The hinged guard over a press's ram must stay shut until someone opens it with a tool. Design the piece that ties its free edge to the frame.
1. Frame: flat steel side with an M6 thread, 14 mm behind its front edge. Take this thread as the datum.
2. Guard: its side wall is 1.52 mm sheet, flush with the frame's side, and ends 3 mm in front of the frame. It has two 5.5 mm holes, 27 mm in front of the datum, 11 mm above and below it.
3. The piece stays on the guard when that swings forward.
4. Load: a hard pull by hand, 500 N forward.
5. People pass close by: no edges or screw heads to catch on.
6. One for each press, 60 a year.

A flat bridge across the 3 mm gap is enough: two M5 screws keep it on the guard, and one M6 socket screw, which needs a key, locks it to the frame.

The screw heads set the thickness. At 12 mm there is room for counterbores as deep as each head is high, so all three heads lie flush: 5 mm for the M5 heads, with 7 mm of steel under them, and 6 mm for the M6 head, with 6 mm under it. In a 5 mm counterbore the M6 head would stand 1 mm proud, and people could catch on it. Strength is no issue: at the locking hole about 154 mm2 remain, so 500 N gives 3.2 MPa of tension. The pull acts at the back face, 5.3 mm off the section's middle, and this bending adds 8.3 MPa. That makes 11.5 MPa, and S235 yields at 235.

I laser-cut it from S235 plate, mill it to thickness with the counterbores and the chamfer, and paint it. It is T-shaped: 42 mm high on the guard, to take both screws and spread the pull over the thin sheet, and 22 mm high at the single screw. The corners are rounded to 3 and 8 mm. The outer edges stand 12 mm off the frame, and left square they would catch a sleeve or a hand, so they have a 2 mm chamfer all round.

The model, in OpenSCAD:

```openscad
// Guard latch. The origin is under the locking screw.

$fn = 96;

eps = 0.01;
latch_t = 12;
latch_holes = [[-27, -11], [-27, 11]];

head_x = [-38, -15];
head_w = 42;
tongue_end = 10;
tongue_w = 22;
corner_r = 3;
tongue_r = 8;
edge_chamfer = 2;

module head() {
    translate([head_x[0] + corner_r, -head_w / 2 + corner_r])
        offset(r = corner_r)
            square([head_x[1] - head_x[0] - 2 * corner_r, head_w - 2 * corner_r]);
}

module tongue() {
    hull() {
        translate([latch_holes[0][0], -tongue_w / 2])
            square([1, tongue_w]);
        for (side = [-1, 1])
            translate([tongue_end - tongue_r, side * (tongue_w / 2 - tongue_r)])
                circle(r = tongue_r);
    }
}

// Makes a convex shape solid, with its outer edges chamfered.
module chamfered() {
    hull() {
        linear_extrude(latch_t - edge_chamfer)
            children();
        linear_extrude(latch_t)
            offset(delta = -edge_chamfer)
                children();
    }
}

// Rounds the inner corners between head and tongue, with the same chamfer.
module inner_corners() {
    x = head_x[1] + corner_r;
    y = tongue_w / 2 + corner_r;
    difference() {
        translate([x - 2 * corner_r, -y, 0])
            cube([2 * corner_r, 2 * y, latch_t]);
        for (side = [-1, 1])
            translate([x, side * y, 0]) {
                translate([0, 0, -eps])
                    cylinder(r = corner_r, h = latch_t + 2 * eps);
                translate([0, 0, latch_t - edge_chamfer])
                    cylinder(r1 = corner_r, r2 = 2 * corner_r, h = corner_r);
            }
    }
}

module body() {
    chamfered() head();
    chamfered() tongue();
    inner_corners();
}

// A through hole with a wider bore from the top.
module stepped_hole(d, bore_d, bore_depth) {
    translate([0, 0, -eps])
        cylinder(d = d, h = latch_t + 2 * eps);
    translate([0, 0, latch_t - bore_depth])
        cylinder(d = bore_d, h = bore_depth + eps);
}

difference() {
    body();
    for (p = latch_holes)
        translate(p)
            stepped_hole(5.5, 10, 5);
    stepped_hole(6.6, 11, 6);  // as deep as the M6 head is high
}
```
